- Job: the fixed part of a golf-car brake caliper. It carries two guide pins and passes the pads' drag to the vehicle.
- Datum: piston axis, x = z = 0, on the wheel-side face.
- Guide pins: M10 x 1, screwed in from the wheel side at x = ±42.5, z = 18.75. Each clamps a 14 mm sleeve to the face with 34 kN.
- Vehicle: two M8 bolts at x = ±34.75, z = -19.75, against a lug on the inboard face.
- The caliper body slides through the bracket. Its cylinder is 45 mm wide and reaches down to z = -22. Above z = 11 the body is 60 mm wide.
- Load: 6.5 kN along x at the sleeves. At worst one pin takes it all, with 107 N m of twist about z.
- Mud, water and salt.
- 30,000 a year.

The pins and bolts all stand square to one plane, so a flat plate does the job: 6.35 mm 42CrMo4, blanked, pierced and tapped.

The notch is 47.5 mm wide and the arms stand 64 mm apart, which clears the sliding body. That leaves arms 23.5 mm wide. With all the drag on one pin, the twist gives 107,000 / (0.28 × 23.5 × 6.35²) = 403 MPa of shear, about 700 MPa equivalent. Mild steel would yield, so the plate is hardened and tempered to about 34 HRC, with a yield near 950 MPa.

The strip under the notch is nearly 8 mm high, more than the plate's thickness, so it blanks cleanly. The outer corners are round, and the edges of the inboard face are rounded by 2 mm. The bolt holes are 8.4 mm, a fine fit for M8, and chamfered. Black electrocoat keeps off salt; the threads are masked.

The model, in OpenSCAD:

```openscad
// Bracket. The drag of the pads twists its arms, so it is hardened and tempered.
//
// The brief's z is y here; z = 0 is the wheel-side face, and +z points inboard.

$fn = 96;
eps = 0.01;

PIN_X = 42.5;  // guide pins
PIN_Z = 18.75;
PIN_THREAD = 10;
BRACKET_T = 6.35;
BRACKET_X = 55.5;
BRACKET_FOOT = -33.5;
BRACKET_ROUND = 2;
ROUND_STEPS = 8;
LEFT_R = 16;  // corners and hollow of its foot
RIGHT_R = 6;
HOLLOW_X = 22;
HOLLOW_H = 2.5;
MOUNT_D = 8.4;  // for M8 bolts, ISO 273 fine
MOUNT_X = 34.75;
MOUNT_Z = -19.75;
MOUNT_CHAMFER = 0.8;
ARM_X = 32;
ARM_TOP = 30;
NOTCH_R = 23.75;

// Corners of a symmetric outline, from those of its right half.
function both_sides(half) = concat(
    half,
    [for (i = [len(half) - 1 : -1 : 0]) [-half[i][0], half[i][1], half[i][2]]]
);

function xy(corner) = [corner[0], corner[1]];

// Points of a counterclockwise outline through corners (u, v, radius), moved inwards by inset.
// Large radii get more facets.
function outline(corners, inset = 0) = [
    for (i = [0 : len(corners) - 1])
        let (
            n = len(corners),
            p = xy(corners[i]),
            r = corners[i][2],
            before = p - xy(corners[(i + n - 1) % n]),
            after = xy(corners[(i + 1) % n]) - p,
            heading = atan2(before[1], before[0]),
            turn = atan2(cross(before, after), before * after),
            side = sign(turn),
            start = p - r * tan(abs(turn) / 2) * before / norm(before),
            centre = start - side * r * [sin(heading), -cos(heading)],
            steps = ceil(abs(turn) / 360 * $fn * max(1, r / 10))
        )
        for (k = [0 : steps])
            let (a = heading + turn * k / steps)
            centre + (side * r - inset) * [sin(a), -cos(a)]
];

BRACKET_CORNERS = concat(
    [
        [-BRACKET_X, BRACKET_FOOT, LEFT_R],
        [-HOLLOW_X, BRACKET_FOOT, 60],
        [0, BRACKET_FOOT + HOLLOW_H, 80],
        [HOLLOW_X, BRACKET_FOOT, 60],
        [BRACKET_X, BRACKET_FOOT, RIGHT_R]
    ],
    both_sides([
        [BRACKET_X, ARM_TOP, 11],
        [ARM_X, ARM_TOP, 10],
        [ARM_X, 8, 10],
        [NOTCH_R, 1.5, 3.5],
        [NOTCH_R, -NOTCH_R, NOTCH_R - 0.5]
    ])
);

// Plate with a rounded top edge, skinned over rings of (inset, height).
module rounded_plate(corners, t, r) {
    rings = concat(
        [[0, 0]],
        [for (i = [0 : ROUND_STEPS])
            let (a = 90 * i / ROUND_STEPS)
            [r * (1 - cos(a)), t - r + r * sin(a)]]
    );
    n = len(outline(corners));
    top = (len(rings) - 1) * n;

    polyhedron(
        points = [
            for (ring = rings)
                for (p = outline(corners, ring[0])) [p[0], p[1], ring[1]]
        ],
        faces = concat(
            [[for (k = [0 : n - 1]) k]],
            [[for (k = [n - 1 : -1 : 0]) top + k]],
            [for (j = [0 : len(rings) - 2])
                for (k = [0 : n - 1])
                    let (a = j * n + k, b = j * n + (k + 1) % n)
                    for (face = [[a, a + n, b + n], [a, b + n, b]]) face]
        ),
        convexity = 6
    );
}

module mount_hole() {
    translate([0, 0, -eps])
        cylinder(d = MOUNT_D, h = BRACKET_T + 2 * eps);
    translate([0, 0, BRACKET_T - MOUNT_CHAMFER])
        cylinder(r1 = MOUNT_D / 2, r2 = MOUNT_D / 2 + MOUNT_CHAMFER + eps, h = MOUNT_CHAMFER + eps);
}

difference() {
    rounded_plate(BRACKET_CORNERS, BRACKET_T, BRACKET_ROUND);

    for (x = [-MOUNT_X, MOUNT_X])
        translate([x, MOUNT_Z, 0])
            mount_hole();

    // tapped for the guide pins
    for (x = [-PIN_X, PIN_X])
        translate([x, PIN_Z, -eps])
            cylinder(d = PIN_THREAD, h = BRACKET_T + 2 * eps);
}
```
